Please design the leg of a pair of spring dividers. Two face each other across the centre line, one on each side, so we need 40,000 a year.

Datum: pivot centre, x towards the handle, y outward from the centre line.

- Pivot: a 3.9 mm waist between 7.8 mm heads, 2.03 mm apart. The leg is pressed on it from outside and swings 0 to 32.4° outward.
- Scribing point: at x = -100, y = 0, where it meets its partner. At least 45 HRC, honed by the user.
- Spring: a 0.9 mm strip end, with a 2.1 mm slot that straddles the leg, pushes inward with 21 to 63 N. Its seat is centred on x = 1.8, y = 6.9. It is slipped on from the handle end and must not jump out.
- Adjuster post: a 2.85 mm shank that swivels at x = -25, y = 4.7. Forced, it pulls inward with 430 N while the points touch.

Past the pivot, stay within 16.5 mm of it. Indoor use, oiled.

The 430 N pull puts 108 N on the point. About 20 mm from the tip the leg is 3.8 mm wide and 2 mm thick, so it sees 108 × 20 / (2 × 3.8²/6) = 450 MPa. Hence C45, hardened throughout.

It is blanked from strip, reamed and hardened, then ground on both faces to 2 mm, which leaves 0.03 mm in the pivot's groove. The point is bevelled on both faces, so one kind, turned over, serves both sides.

The seat is a shallow arc of 4 mm diameter, open towards the partner. The spring's notch has a 0.5 mm root radius, close round the 0.9 mm strip. A steep 66° flank on the handle side keeps the strip in, and a 40° slope above it leads the strip in from the horn.

The horn's inner edge slopes away at 33°, so the two horns still clear by 0.5 mm at full swing. The post's hole is 3 mm and lies in the middle of the leg's width.

The model, in CadQuery:

```python
"""Leg."""

from math import cos, radians, sin, tan
import cadquery as cq

LEG_LENGTH, INNER_Y, OUTER_Y = 100, 0.8, 8.8
LEG_T = 2  # as ground
TAPER_X, TAPER_R = -35, 150
POINT_LENGTH, POINT_WIDTH = 7.5, 2.6
BEVEL_SKEW, BEVEL_ANGLE = 31, 32
HORN_ROOT, HORN_ANGLE, HORN_R = 0.8, 33, 0.4
NOTCH_SLOPE, LEAD_SLOPE, CORNER_R = 50, 40, 1  # the notch's lower flank, and its lead-in from the horn
NOTCH_X, NOTCH_Y, NOTCH_R = 1.8, 6.9, 0.5  # its root, so tight that the bow's end bears on both flanks and stands square
HOOK_SLOPE, HOOK_Y = 66, 7.5  # a steep flank under the lead-in keeps the bow in at full opening
POST_X, POST_Y = -25, 4.7
SEAT_D, POST_HOLE = 4, 3


def flank(y, slope):
    """How far a flank of the notch lies from its centre at y."""
    return (NOTCH_R + (y - NOTCH_Y) * cos(radians(slope))) / sin(radians(slope))


HORN_X = HORN_ROOT + (OUTER_Y - INNER_Y) / tan(radians(HORN_ANGLE))
HOOK_X = NOTCH_X + flank(HOOK_Y, HOOK_SLOPE)
LEAD_X = HOOK_X + (OUTER_Y - HOOK_Y) / tan(radians(LEAD_SLOPE))
VEE_Y = NOTCH_Y - NOTCH_R * cos(radians(HOOK_SLOPE - NOTCH_SLOPE) / 2) / cos(radians(HOOK_SLOPE + NOTCH_SLOPE) / 2)
POINT, POINT_HEEL = (-LEG_LENGTH, 0), (POINT_LENGTH - LEG_LENGTH, POINT_WIDTH)
LEG_CORNERS = [(HORN_X, OUTER_Y, HORN_R), (LEAD_X, OUTER_Y, CORNER_R), (HOOK_X, HOOK_Y, CORNER_R),
               (NOTCH_X + flank(VEE_Y, HOOK_SLOPE), VEE_Y, NOTCH_R),
               (NOTCH_X - flank(OUTER_Y, NOTCH_SLOPE), OUTER_Y, CORNER_R), (TAPER_X, OUTER_Y, TAPER_R)]

outline = [POINT, (HORN_ROOT, INNER_Y), *[(x, y) for x, y, _ in LEG_CORNERS], POINT_HEEL]
leg = cq.Workplane("XY").polyline(outline).close().extrude(LEG_T / 2, both=True)
for x, y, radius in LEG_CORNERS:
    leg = leg.edges("|Z").edges(cq.selectors.NearestToPointSelector((x, y, 0))).fillet(radius)

holes = (
    cq.Workplane("XY")
    .circle(SEAT_D / 2)
    .moveTo(POST_X, POST_Y)
    .circle(POST_HOLE / 2)
    .extrude(LEG_T, both=True)
)
leg = leg.cut(holes)

# The point is bevelled on both faces, so one leg serves either side
skew = radians(BEVEL_SKEW)
across_edge = cq.Plane(origin=(*POINT, 0), xDir=(sin(skew), -cos(skew), 0), normal=(cos(skew), sin(skew), 0))
wedge_h = 2 * LEG_LENGTH * tan(radians(BEVEL_ANGLE))
wedge = (
    cq.Workplane(across_edge)
    .polyline([(0, 0), (2 * LEG_LENGTH, -wedge_h), (2 * LEG_LENGTH, wedge_h)])
    .close()
    .extrude(2 * LEG_LENGTH, both=True)
)

result = leg.intersect(wedge)
```
